Dirt must stay out of a new vacuum pump's exhaust until the backing line is fitted. Design a cover that goes on and comes off by hand, stays on in transit and leaves no mark on the sealing face.

The connection is a DN 16 KF stub in stainless steel. With its end face as zero, the rim is 30 mm across and 3 mm thick. Behind it a 15° taper leads down to a 19 mm neck, and the pump's wall is 26 mm back. The face has a central recess, 17.2 mm across and 2.5 mm deep.

There is no pressure to hold. It should be easy to see, so nobody connects a line over it. We ship 1,500 pumps a year, one cover on each.

A soft push-on cap can use the stub's own rim as its catch. I mould it in red LDPE, which stretches over the rim and cannot scratch stainless.

The skirt reaches 12.5 mm back, well clear of the pump's wall. Its bore is 30.6 mm at the face and 31.2 mm at the mouth, so it starts easily and leaves the mould core. Three nubs narrow it to 29.6 mm just behind the rim. Each overlaps the rim by 0.2 mm and spans only 15°; a full ring would be harder to pull off and to strip from the core.

Walls are about 1.4 mm in the skirt and 1.5 mm in the top, close enough to cool evenly. The raised centre is hollow underneath for the same reason. Rounded outer edges suit the fingers.

The part in OpenSCAD (millimetres):

```openscad
// Exhaust cap. Three nubs in the soft skirt snap behind the stub's rim; z = 0 lies on the stub's face.

$fn = 96;

KF_T = 3;
CAP_D = 34;
CAP_SKIRT = 12.5;
CAP_WALL = 1.5;
CAP_BOSS_D = 23;
CAP_BOSS_H = 1;
CAP_BORE = 30.6;
NUBS = 3;
NUB_D = 29.6;
NUB_ARC = 15;

top = CAP_WALL + CAP_BOSS_H;

// Contours as [diameter, z, fillet radius]
outside = [
    [CAP_D, -CAP_SKIRT, 0],
    [CAP_D - 0.8, CAP_WALL, 1.5],
    [CAP_BOSS_D + 1, CAP_WALL, 0.6],
    [CAP_BOSS_D, top, 0.6],
    [0, top, 0]
];
inside = [
    [CAP_BORE + 0.6, -CAP_SKIRT, 0],
    [CAP_BORE, 0, 0.3],
    [CAP_BOSS_D - 0.8, 0, 0.6],
    [CAP_BOSS_D - 2.5, CAP_BOSS_H, 0.6],
    [0, CAP_BOSS_H, 0]
];

function reversed(list) = [for (i = [len(list) - 1 : -1 : 0]) list[i]];
function unit(v) = v / norm(v);

// Points of the arc that rounds corner b between its neighbours a and c
function fillet(a, b, c, r, steps = 12) =
    let (
        u = unit(a - b),
        v = unit(c - b),
        half = acos(u * v) / 2,
        centre = b + unit(u + v) * r / sin(half),
        from = b + u * r / tan(half) - centre,
        to = b + v * r / tan(half) - centre,
        start = atan2(from[1], from[0]),
        turn = atan2(from[0] * to[1] - from[1] * to[0], from * to)
    )
    [for (i = [0 : steps])
        let (angle = start + turn * i / steps)
        centre + r * [cos(angle), sin(angle)]];

// Half section inside a contour of [diameter, z, fillet radius] corners, to revolve.
module section(corners) {
    n = len(corners);
    points = [for (c = corners) [c[0] / 2, c[1]]];
    polygon([
        for (i = [0 : n - 1])
            each corners[i][2] > 0
                ? fillet(points[(i + n - 1) % n], points[i], points[(i + 1) % n], corners[i][2])
                : [points[i]]
    ]);
}

module nub() {
    rotate_extrude(angle = NUB_ARC)
        section([
            [CAP_BORE + 0.6, -KF_T - 3, 0],
            [CAP_BORE + 0.6, 0.6 - KF_T, 0],
            [NUB_D, -KF_T - 0.5, 0]
        ]);
}

module cap() {
    union() {
        rotate_extrude()
            section(concat(outside, reversed(inside)));
        for (i = [0 : NUBS - 1])
            rotate([0, 0, i * 360 / NUBS])
                nub();
    }
}

cap();
```
